The fixed section of a telescopic camera column ends in three separate posts, 120 degrees apart, one at the rear. This part ties their tops together and closes the gap round the section that slides through. Distances are from the column's axis. Each post offers two M6 threads at 125 mm, 27.3 mm to either side, and a 3 mm dowel at 129 mm. Its outer face is at 134 mm, and the flat sides between posts are at 95 mm.

The sliding section has flat sides at 79 mm and corner faces at 111 mm, each with a 15 mm wide rail standing 7 mm proud. Screw heads stand 1.65 mm proud of the flat sides. The rails end under the section's own 14 mm collar, which has the same flat sides and corner faces and, with the column down, lies flush in this part's mouth. In front, a console 200 mm wide reaches to 143 mm. Its top, level with the posts, has M5 threads at 131 mm forward, 94.5 mm to each side, and M4 threads at 109 mm, 96 mm to each side.

A push on the camera loads the posts sideways with up to 1,000 N, 32 mm below their tops. No running gap may exceed 4 mm. Build quantity is 150 a year.

Left alone, the posts would spread under the 1,000 N, so a closed ring has to join them. I mill it from 14 mm 6061 plate, taped flat to the table, and tumble it to break the edges. Every feature is reached from above.

The mouth follows the sliding section with 2.5 mm at its flat sides and 1.5 mm at the corner faces and round each rail. The screw heads on the flat sides pass with 0.85 mm to spare, and the gaps keep fingers out as long as the rails fill their notches. With the column fully down they don't: the section's own collar lies in the mouth, and with its plain corner faces it leaves each notch open 8.5 mm by 18 mm, against the 4 mm allowed. Nothing on this part can fill a notch that the rail has to pass, so I've asked that collar's designer for a lug over each rail's end, as thick as the collar, 15 mm wide, out to 118 mm and with its corners rounded to 2 mm. The notches take it as they take the rail, with 1.5 mm all round. That collar still lacks them, and without them the 4 mm limit is missed with the column down, so it must get them before this part is made. The mouth leaves a rim 13.5 mm wide along the two free flat sides, and 14.5 mm outside each rail.

The M6 heads sink 6.5 mm, below the surface, with 7.5 mm of plate under them. Slip holes for the dowels set each post's distance from the axis, which the screws' clearance holes can't.

At the front the plate runs on to 143 mm and the console's full width. One piece then also roofs the space behind the console and holds its top. A 1.5 mm bevel finishes the upper edge.

CAD program (FreeCAD, mm):

```python
"""Fixed collar. It reaches forward over the console."""

import math

import FreeCAD as App
import Part
from FreeCAD import Vector


class Section:
    def __init__(self, wide, narrow, web, inset):
        self.wide = wide
        self.narrow = narrow
        self.web = web
        self.inset = inset


CLEAR = {3: 3.4, 4: 4.5, 5: 5.5, 6: 6.6}
COUNTERBORE = {3: 6, 4: 8, 5: 9.5, 6: 11}
SLIP = 0.05
SPOKES = (90, 210, 330)  # narrow faces: legs, posts, rails
FIXED = Section(95, 134, 10, (9, 5))
MIDDLE = Section(79, 111, 10, (8, 3))
UPPER = Section(60, 88, 9, (8, 3))
CORNER_R = 2
POST_DOWEL = (3, 12)
COLLAR_T = 14
COLLAR_BEVEL = 1.5
MOUTH_WIDE, MOUTH_NARROW = 2.5, 1.5  # gap round a stage in the collar outside it
RAIL_W = 15
RAIL_H = 10
RAIL_SUNK = 3
BAR_W = 28
BAR_T = 8
CONSOLE_W = 200
CONSOLE_D = 20
CONSOLE_R = 5
CONSOLE_Y = -FIXED.wide - BAR_W  # it stands off the column's front panel on two side bars
CONSOLE_BOLT = (94.5, 8)


def outline(points):
    """A closed face through (x, y) or (x, y, corner radius)."""
    corners = [Vector(p[0], p[1], 0) for p in points]
    pieces = []  # the points where each corner starts and ends, with an arc's midpoint between
    for i, p in enumerate(points):
        corner = corners[i]
        if len(p) < 3:
            pieces.append([corner])
            continue
        radius = p[2]
        back = (corners[i - 1] - corner).normalize()
        ahead = (corners[(i + 1) % len(corners)] - corner).normalize()
        half = back.getAngle(ahead) / 2
        inward = (back + ahead).normalize()
        reach = radius / math.tan(half)
        pieces.append([
            corner + back * reach,
            corner + inward * (radius / math.sin(half) - radius),
            corner + ahead * reach,
        ])
    edges = []
    for i, piece in enumerate(pieces):
        if len(piece) == 3:
            edges.append(Part.Arc(*piece).toShape())
        following = pieces[(i + 1) % len(pieces)]
        edges.append(Part.LineSegment(piece[-1], following[0]).toShape())
    return Part.Face(Part.Wire(edges))


def symmetric(half):
    """The points of one side, and their mirror images."""
    return [*half, *[(p[0], -p[1], *p[2:]) for p in half[::-1]]]


def drilled(point, diameter, depth):
    x, y = point
    return Part.makeCylinder(diameter / 2, depth, Vector(x, y, COLLAR_T - depth))


def counterbored(point, size, depth, sunk):
    return drilled(point, COUNTERBORE[size], sunk).fuse(drilled(point, CLEAR[size], depth))


def half_narrow(s):
    return (2 * s.wide - s.narrow) / math.sqrt(3)


def round_spokes(points):
    """Points at the spoke along +x, repeated at all three."""
    placed = []
    for a in SPOKES:
        turn = App.Rotation(Vector(0, 0, 1), a)
        for p in points:
            v = turn.multVec(Vector(p[0], p[1], 0))
            placed.append((v.x, v.y, *p[2:]))
    return placed


def hexagon(s):
    return round_spokes([(s.narrow, -half_narrow(s), CORNER_R), (s.narrow, half_narrow(s), CORNER_R)])


def mouth(s):
    """The opening that the stage s slides through, with a notch for each rail and for the lug over its end."""
    gap = Section(s.wide + MOUTH_WIDE, s.narrow + MOUTH_NARROW, s.web, s.inset)
    tip, side = gap.narrow + RAIL_H - RAIL_SUNK, RAIL_W / 2 + MOUTH_NARROW
    return outline(round_spokes(symmetric([(gap.narrow, -half_narrow(gap), 5), (gap.narrow, -side), (tip, -side, 3.5)])))


def post_ends(s):
    return [(s.narrow - s.inset[0], side * (half_narrow(s) - s.inset[1])) for side in (-1, 1)]


def post_dowel(s):
    """In the middle of a post's web, or of what a rail's seat leaves of it; the fixed posts have no such seat."""
    return (s.narrow - (s.web + RAIL_SUNK * (s in (MIDDLE, UPPER))) / 2, 0)


def dowel_holes(s, thickness):
    return [drilled(p, POST_DOWEL[0] + SLIP, thickness) for p in round_spokes([post_dowel(s)])]


def console_bolts():
    return [(side * CONSOLE_BOLT[0], CONSOLE_Y - CONSOLE_BOLT[1]) for side in (-1, 1)]


def console_sides():
    return [(side * (CONSOLE_W - BAR_T) / 2, CONSOLE_Y + BAR_W / 2) for side in (-1, 1)]


corners = hexagon(FIXED)
front = [(side * CONSOLE_W / 2, y, r) for side in (-1, 1) for y, r in ((-FIXED.wide, 12), (CONSOLE_Y - CONSOLE_D, CONSOLE_R))[::-side]]
collar = outline([*corners[:3], *front, corners[5]]).extrude(Vector(0, 0, COLLAR_T))
top_edges = [e for e in collar.Edges if e.CenterOfMass.z > COLLAR_T - 0.01]
collar = collar.makeChamfer(COLLAR_BEVEL, top_edges)
collar = collar.cut(mouth(MIDDLE).extrude(Vector(0, 0, COLLAR_T)))

holes = [counterbored(p, 6, COLLAR_T, 6.5) for p in round_spokes(post_ends(FIXED))]
holes += dowel_holes(FIXED, COLLAR_T)
holes += [drilled(p, CLEAR[5], COLLAR_T) for p in console_bolts()]
holes += [drilled(p, CLEAR[4], COLLAR_T) for p in console_sides()]
for hole in holes:
    collar = collar.cut(hole)

result = collar
Part.show(result)
```
